A control box hangs beside a robot's cabinet, turned 20° toward the cook. Design what carries it. Datum: a point on the cabinet's side, 446 mm above the floor; measure outward, rearward and up, in mm.

- Cabinet: M5 screws come from inside, at 14 and 44 rearward, 20 and 210 up. From 235 up, the lid's rim stands 5 out.
- Box: its near front corner is 111 out, 4 rearward; its bottom is 45 up. From that corner its near side runs back toward the cabinet. M5 screws come from inside it, 29 and 56 behind its front, 22 and 180 above its bottom. Your seat is 0.5 outside the line of that corner. Behind the front, the box's side lies 2 inside that line, and its top is 275 up.
- Four cables cross the gap, up to 103 up: between 76 and 134 rearward at the cabinet, and between 97 and 149 at the box. Keep drips off them.

The box weighs about 6 kg, 170 out. A hand may press 150 N down, 250 out. No spanner fits in the gap. 200 a year.

Cabinet and box face each other at 20°, so a single folded sheet can meet both: 2.5 mm DC01, laser-cut and powder coated.

An upright front wall bridges the gap. One flange, 56 mm long, is folded 90° to lie on the cabinet; the other, 66 mm long, is folded 110° to lie on the turned box. The load gives 150 × 0.25 + 59 × 0.17 = 48 N m. Over the 190 mm between the cabinet's screw rows that is about 250 N on the upper pair.

The top of the wall is rolled back at 33 mm radius into a level roof that reaches past the rearmost cable. A roof that stops beside the box leaves a slot of 3.4 mm there, through which water from the box runs onto the cables. So behind the roll the flat is 15 mm wider, and laps 10.7 mm over the box, whose top lies 4.5 mm below it; the box still slides in from outside. Water from the lid would run down the rim through a 1 mm slot, and water on the box could creep back under the lap: once lid and box are on, both joints are sealed with a bead of silicone. The cabinet flange stops at 232 mm, under the lid's rim, and the roof starts 1 mm outside it.

All eight screws come from inside cabinet or box, so the flanges have 6.4 mm holes for pressed-in M5 nuts.

The model, in CadQuery:

```python
"""Console bracket. Carries the control box beside the cabinet, and roofs the cables that pass between them."""

from math import cos, pi, radians, sin, tan
import cadquery as cq

CASTOR_H = 100
CAB_W = 500
CAB_H = 630
TOP_T, RIM_H = 1, 50
TOP = CASTOR_H + CAB_H + TOP_T
CORNER_X = CAB_W / 2 - 4
CORNER_T = 1
PANEL_T = 0.6
FRAME_X = CORNER_X - CORNER_T - PANEL_T
BOX_AT = (356, -186, TOP - 240)
BOX_YAW = 20
BOX_T = 1.5
LID_PLAY = 0.5
PAD_T = 2.5
BOX_SEAT = BOX_T + LID_PLAY - PAD_T
BOX_SCREWS = [(d, z) for d in (29, 56) for z in (22, 180)]
CONSOLE_T, CONSOLE_R, CONSOLE_Y, CONSOLE_H, CONSOLE_DROP, CONSOLE_ROOF = 2.5, 33, -190, 282, 285, 130
CONSOLE_FLANGE, BOX_FLANGE = 56, 66
ROOF_LAP = 15  # widens the flat of the roof over the box; this joint and the one at the lid's rim are sealed with silicone
CONSOLE_SCREWS = [(y, z) for y in (14, 44) for z in (20, 210)]


def fold(plane, width, thickness, radius, angle, length=0):
    """A bend around the plane's origin, and a plain flange of that length. The sheet arrives along the plane's x, and folds toward its y."""
    outer = radius + thickness

    def at(r, turn, run=0):
        a = radians(turn)
        return r * sin(a) + run * cos(a), -r * cos(a) + run * sin(a)

    bend = (
        cq.Workplane(plane)
        .moveTo(*at(outer, 0))
        .threePointArc(at(outer, angle / 2), at(outer, angle))
        .lineTo(*at(radius, angle))
        .threePointArc(at(radius, angle / 2), at(radius, 0))
        .close()
        .extrude(width)
    )
    if length:
        flange = (
            cq.Workplane(plane)
            .polyline([at(outer, angle), at(outer, angle, length), at(radius, angle, length), at(radius, angle)])
            .close()
            .extrude(width)
        )
        bend = bend.union(flange)
    return bend


CONSOLE = cq.Vector(FRAME_X + PANEL_T, CONSOLE_Y, TOP - CONSOLE_DROP)

CLINCH_HOLE = 6.4

t, yaw = CONSOLE_T, radians(BOX_YAW)
wall = lambda y: BOX_AT[0] + BOX_SEAT / cos(yaw) - CONSOLE.x - (y + CONSOLE_Y - BOX_AT[1]) * tan(yaw)
right, rim = wall(0) - 2 * t * tan(pi / 4 + yaw / 2), CAB_W / 2 + 1 - CONSOLE.x
high, under_rim = CONSOLE_H - CONSOLE_R - t, CONSOLE_DROP - RIM_H - 3
roof_w = wall(CONSOLE_R + t) - 1 - rim

sheet = (
    cq.Workplane("XZ", origin=(0, t, 0))
    .polyline([(2 * t, 0), (right, 0), (right, high - 4), (rim + roof_w, high), (rim, high), (rim, under_rim), (2 * t, under_rim)])
    .close()
    .extrude(t)
)
console_flange = fold(cq.Plane((2 * t, 2 * t, under_rim), (-1, 0, 0), (0, 0, -1)), under_rim, t, t, 90, CONSOLE_FLANGE)
box_flange = fold(cq.Plane((right, 2 * t, 0), (1, 0, 0), (0, 0, 1)), high - 4, t, t, 90 + BOX_YAW, BOX_FLANGE)
roof_bend = fold(cq.Plane((rim + roof_w, CONSOLE_R + t, high), (0, 0, 1), (-1, 0, 0)), roof_w, t, CONSOLE_R, 90)
roof = (
    cq.Workplane("XY", origin=(rim, CONSOLE_R + t, CONSOLE_H - t))
    .polyline([(0, 0), (roof_w, 0), *[(roof_w + ROOF_LAP - y * tan(yaw), y) for y in (ROOF_LAP, CONSOLE_ROOF)], (0, CONSOLE_ROOF)])
    .close()
    .extrude(t)
)
bracket = sheet.union(console_flange).union(box_flange).union(roof_bend).union(roof)

console_holes = cq.Workplane("YZ").pushPoints(CONSOLE_SCREWS).circle(CLINCH_HOLE / 2).extrude(t)
out = cq.Vector(cos(yaw), sin(yaw), 0)
box_wall = cq.Plane(cq.Vector(*BOX_AT) - CONSOLE + out * (BOX_SEAT - t), (-sin(yaw), cos(yaw), 0), out)
box_holes = cq.Workplane(box_wall).pushPoints(BOX_SCREWS).circle(CLINCH_HOLE / 2).extrude(t)

result = bracket.cut(console_holes).cut(box_holes)
```
